This hub joins a track sprocket to its drive shaft and clamps a seal sleeve in place. Two go into each robot, 40 a year.

Datum: the hull's side, outward positive.

- Shaft: 35 mm, ends at 104, with an M12 thread in its end for a bolt and a 50 mm washer. A 10 × 8 × 40 round-ended key lies from 60 to 100.
- Seal sleeve: 45 outside, ends at 58. The end bolt must press it inward through the hub.
- Bearing housing: 88 diameter, ends at 56.
- Sprocket: 20 thick, from 75 to 95, bore 58.3, with six 9 mm holes on a 76 circle for M8 × 30 bolts from outside.

Peak torque is 220 Nm in either direction, in water and grit.

Torque reaches the hub through the key: 220 Nm on a 17.5 mm radius is 12.6 kN. The key touches the hub over about 30 × 3.2 mm, so the pressure is some 131 MPa. C45 carries that in both directions.

The hub is turned, with a broached keyway. It runs from 58 to 105, one millimetre past the shaft's end, so the end washer bears on the hub and the bolt clamps hub and sleeve together.

The outside is 58, which centres the sprocket and leaves 8 mm over the keyway. A flange of 94 × 10 ends at 75 and sets the sprocket on the track's middle.

Six M8 threads go through the flange. Each bolt has to hold 220 / (6 × 0.038) = 965 N by friction. The bore is 35.07, an easy sliding fit, and stays free of the black coating.

The part in FreeCAD (millimetres):

```python
"""Sprocket hub."""

import math
import FreeCAD as App
import Part
from FreeCAD import Vector

lead_in = 0.5
keen = 0.01
sliding = 0.06
track_x = 305
hull_half = 220
disc_t, disc_bore, disc_circle, hub_flange_d, hub_flange_t = 20, 58, 76, 94, 10  # sprocket and idler
drive_bearing = (35, 72, 17)  # 6207
drive_body_l = 56
drive_seats = (-6, 29)  # where the two bearings begin
shaft_d = 35 + keen
shaft_end = 104
shaft_keys = ((8, 7, 50, -60), (10, 8, 40, 80))  # DIN 6885: width, height, length, place
seal_land = (drive_seats[1] + drive_bearing[2], drive_body_l + 2)
sprocket_at = track_x - hull_half - disc_t / 2


def rod(d, z0, z1, at=(0, 0)):
    return Part.makeCylinder(d / 2, abs(z1 - z0), Vector(at[0], at[1], min(z0, z1)))


def block(xs, ys, zs):
    return Part.makeBox(abs(xs[1] - xs[0]), abs(ys[1] - ys[0]), abs(zs[1] - zs[0]),
                        Vector(min(xs), min(ys), min(zs)))


def rims(part, *circles):
    """The round edges about z at each (diameter, z)."""
    return [e for e in part.Edges if isinstance(e.Curve, Part.Circle) for d, z in circles
            if abs(2 * e.Curve.Radius - d) < 1e-3 and (e.Curve.Center - Vector(0, 0, z)).Length < 1e-3]


def circle_of(d, count, start=0):
    return [(d / 2 * math.cos(math.radians(start + 360 * k / count)),
             d / 2 * math.sin(math.radians(start + 360 * k / count))) for k in range(count)]


def key_seat(d, key):
    """The radius at which a key's underside lies."""
    return d / 2 - 0.6 * key[1]


def keyway(d, key, z0, z1):
    return block((0, key_seat(d, key) + key[1] + 0.2), (-key[0] / 2, key[0] / 2), (z0, z1))


start, flange, end = seal_land[1], sprocket_at - hub_flange_t, shaft_end + 1
part = rod(disc_bore, start, end).fuse(rod(hub_flange_d, flange, sprocket_at)).removeSplitter()
part = part.cut(rod(shaft_d + sliding, start, end))
part = part.makeChamfer(lead_in, rims(part, (disc_bore, start), (shaft_d + sliding, start),
                                      (shaft_d + sliding, end), (disc_bore, end)))
part = part.cut(keyway(shaft_d, shaft_keys[1], start, end))
part = part.cut([rod(8, flange, sprocket_at, at) for at in circle_of(disc_circle, 6, 30)])

result = part
Part.show(result)
```
